Design the socket that holds the left main landing leg in the wing of a 19 kg VTOL drone.

Datum: the leg's vertical axis, with z = 0 at the boom axis; x forward, y outboard.
- The leg is an 18 mm carbon tube, bonded in, with its top end at z = -9.
- The wing is thin here: the skins' inner faces lie at about z = -3 and -21 on the axis. Exact surfaces come from the skins.
- A plywood rib faces the socket at x = 41.5 and another at y = 33.5. Bond to both ribs and both skins.
- The lower skin may be opened up to 40 mm round the leg, and the socket may hang down to z = -50.
- On landing the strut pushes up with 360 N. Drift adds about 180 N sideways at the ground, z = -245.
- Rain and frost; 150 a year, plus as many mirror images.

Bending governs. Where the leg leaves the wing, 180 N x 223 mm gives 40 N m, and the wing offers only about 18 mm of depth to hold it. I therefore extend the socket down to z = -42 as a round boss, which gives the tube 33 mm of engagement.

The boss is 34 mm across with an 18.2 mm bore. Its section modulus is 3,540 mm³, so the stress is about 11 MPa. A 28 mm boss would see 23 MPa, too much to trust across printed layers. Even so, a drifting landing has to be tested.

Printed ASA follows both skins' curves without tooling, and it is printed solid because the load passes through its core. The body reaches forward and outboard to both ribs. A pocket between the leg and the ribs saves mass and leaves 5 mm walls to bond. A chamfer at the mouth guides the tube in.

CAD program (CadQuery, mm):

```python
"""Rear left pad seat. A main leg's socket, bonded to both skins, the boom rib and the leg rib.

Drawn in the aircraft's axes: the leg's axis, the brief's datum, stands at x = -130, y = 385; z is the same in both.
"""

import math
import cadquery as cq

HALF_SPAN = 1500
STATIONS = (0.15, 0.45, 0.8)
WING_ROWS = [
    (0, 612, -98, -306, -36, 69, 94, 66, 74, 116, 89),
    (32, 594, -100, -301, -35, 72, 95, 64, 70, 114, 87),
    (62, 549, -93, -271, -28, 68, 89, 55, 67, 112, 82),
    (86, 487, -80, -250, -24, 63, 81, 45, 68, 103, 68),
    (106, 420, -65, -234, -23, 60, 73, 36, 62, 77, 47),
    (126, 353, -46, -219, -24, 55, 64, 30, 44, 44, 27),
    (152, 285, -25, -201, -25, 47, 52, 25, 33, 26, 15),
    (190, 237, -10, -184, -25, 39, 43, 23, 26, 18, 9),
    (250, 214, -6, -176, -24, 36, 41, 22, 22, 17, 7),
    (350, 207, -5, -178, -21, 34, 41, 22, 19, 17, 6),
    (502, 194, -2, -182, -15, 32, 42, 22, 18, 16, 5),
    (700, 166, 0, -193, -9, 27, 36, 17, 14, 12, 3),
    (900, 133, 6, -198, 3, 23, 30, 14, 11, 8, 2),
    (1100, 88, 15, -202, 15, 19, 24, 12, 8, 6, 2),
    (1280, 23, 26, -206, 26, 15, 19, 10, 6, 4, 2),
    (1390, -42, 34, -211, 33, 11, 14, 7, 5, 4, 2),
    (1450, -106, 37, -218, 37, 7, 9, 5, 4, 3, 2),
    (1482, -178, 48, -239, 48, 4, 5, 3, 3, 3, 2),
    (HALF_SPAN, -233, 64, -258, 64, 2, 2, 1, 2, 2, 1),
]
SKIN, EDGE, LAND = 1.25, 2, 3.5  # wall, trailing edge, and the bonded seam at the leading edge
SKIN_DRAFT, BOND = 0.06, 0.15  # slope of a seam's inner face; glue line of filled epoxy
UPPER, LOWER = 1, -1
PLY = 3
BOOM_RIB_Y = 420
MAIN_LEG = (-130, 385)
LEG_D = 18
LEG_TOP = -9
LEG_BOSS_Z = -42
LEG_RIB_X = -87
MAIN_BOSS_D = 34  # takes a main leg's bending across the printed layers
FIT = 0.1
LEAD_IN = 0.5


def halve(holds, low, high):
    """Where, between low and high, a condition stops holding."""
    for _ in range(26):
        middle = (low + high) / 2
        low, high = (middle, high) if holds(middle) else (low, middle)
    return middle


def steered(u):
    """The wing's section at row number u: the rows steer it as the points of a B-spline do, which keeps the skin fair."""
    rows = [(-WING_ROWS[1][0], *WING_ROWS[1][1:]), *WING_ROWS, [2 * a - b for a, b in zip(WING_ROWS[-1], WING_ROWS[-2])]]
    k = min(max(int(u), 0), len(rows) - 4)
    t = u - k
    weights = ((1 - t) ** 3, 3 * t**3 - 6 * t * t + 4, 3 * t * (1 + t - t * t) + 1, t**3)
    return [sum(w * v for w, v in zip(weights, column)) / 6 for column in zip(*rows[k : k + 4])]


def row_number(y):
    return halve(lambda u: steered(u)[0] < y, 0, len(WING_ROWS) - 0.5)


def row_at(y):
    return steered(row_number(y))[1:]


def skin_point(row, t):
    """The outside at a row: t runs from -1, the trailing edge below, over 0, the leading edge, to 1 above."""
    x0, z0, x1, z1, *heights = row
    s, form = 1 - math.cos(t * math.pi / 2), lambda s: math.sqrt(s) * (1 - s)
    full = sum(h / form(a) * math.prod((s - b) / (a - b) for b in STATIONS if b != a) for a, h in zip(STATIONS, heights[:3] if t > 0 else heights[3:]))
    return x0 + (x1 - x0) * s, z0 + (z1 - z0) * s + math.copysign(full * form(s) + EDGE / 2 * s, t)


def under_skin(row, beyond, t, depth):
    """The point of the section that lies so deep under the outside; beyond is the row 0.1 further out."""
    x, z = skin_point(row, t)
    (xa, za), (xb, zb) = skin_point(row, t - 0.002), skin_point(row, t + 0.002)
    run = math.hypot(xb - xa, zb - za)
    nx, nz = (za - zb) / run, (xb - xa) / run
    xb, zb = skin_point(beyond, t)
    depth *= math.hypot(1, ((xb - x) * nx + (zb - z) * nz) / 0.1)
    return x + nx * depth, z + nz * depth


def room_ends(row, beyond, side):
    """The values of t between which the skin is one wall thick; outside them lie its two seams."""
    x0, _, x1, *_ = row
    land = LAND * math.hypot(1, (beyond[0] - x0) / 0.1)
    start = halve(lambda t: under_skin(row, beyond, side * t, SKIN)[0] > x0 - land, 0.01, 0.5)
    return start, math.acos(min(2 * LAND / (x0 - x1), 0.2)) * 2 / math.pi


def section(y, curve, corners):
    """A curve at y, closed by straight lines over the corners."""
    points = [cq.Vector(x, y, z) for x, z in curve]
    ends = [points[-1], *(cq.Vector(x, y, z) for x, z in corners), points[0]]
    spline = cq.Edge.makeSpline(points, parameters=list(range(len(points))))
    return cq.Wire.assembleEdges([spline, *(cq.Edge.makeLine(a, b) for a, b in zip(ends, ends[1:]))])


def room_section(y, side, depth):
    row, beyond = row_at(y), row_at(y + 0.1)
    start, end = room_ends(row, beyond, side)
    curve = [under_skin(row, beyond, side * (start + (end - start) * k / 18), depth) for k in range(19)]
    return section(y, curve, [(x + way * SKIN_DRAFT * 50, z - side * 50) for way, (x, z) in ((-1, curve[-1]), (1, curve[0]))])


def stations(y0, y1):
    u0, u1 = row_number(y0), row_number(y1)
    steps = max(round((u1 - u0) * 3), 4)
    return [y0, *(round(steered(u0 + (u1 - u0) * k / steps)[0], 3) for k in range(1, steps)), y1]


def room_solid(y0, y1, side, depth=SKIN):
    """All that lies deeper than depth under the upper or lower skin."""
    return cq.Solid.makeLoft([room_section(y, side, depth) for y in stations(y0, y1)])


def block(x0, x1, y0, y1, z0, z1):
    return cq.Workplane("XY").box(x1 - x0, y1 - y0, z1 - z0, centered=False).translate((x0, y0, z0))


def within_skins(x0, x1, y0, y1, level):
    """A block between the centre section's skins, a glue line clear of both: its parts over and under that level."""
    upper, lower = (
        block(x0, x1, y0, y1, *sorted((level, level + side * 100))).intersect(
            cq.Workplane(obj=room_solid(y0 - 40, y1 + 40, side, SKIN + BOND))
        )
        for side in (UPPER, LOWER)
    )
    return upper.union(lower)


(x, y), front, outer = MAIN_LEG, LEG_RIB_X - PLY / 2, BOOM_RIB_Y - PLY / 2
foot = cq.Workplane("XY", origin=(x, y, LEG_BOSS_Z))
boss = foot.circle(MAIN_BOSS_D / 2).extrude(LEG_TOP - 5 - LEG_BOSS_Z)
bore = foot.circle(LEG_D / 2 + FIT).extrude(LEG_TOP - LEG_BOSS_Z)

result = (
    within_skins(x - LEG_D, front, y - LEG_D, outer, LEG_TOP - 4)
    .union(boss)
    .cut(bore)
    # The chamfer at the bore's mouth.
    .faces("<Z")
    .edges(cq.selectors.RadiusNthSelector(0))
    .chamfer(LEAD_IN)
    .cut(block(x + LEG_D, front - 5, y - LEG_D + 5, outer - 5, -40, 40))
)
```
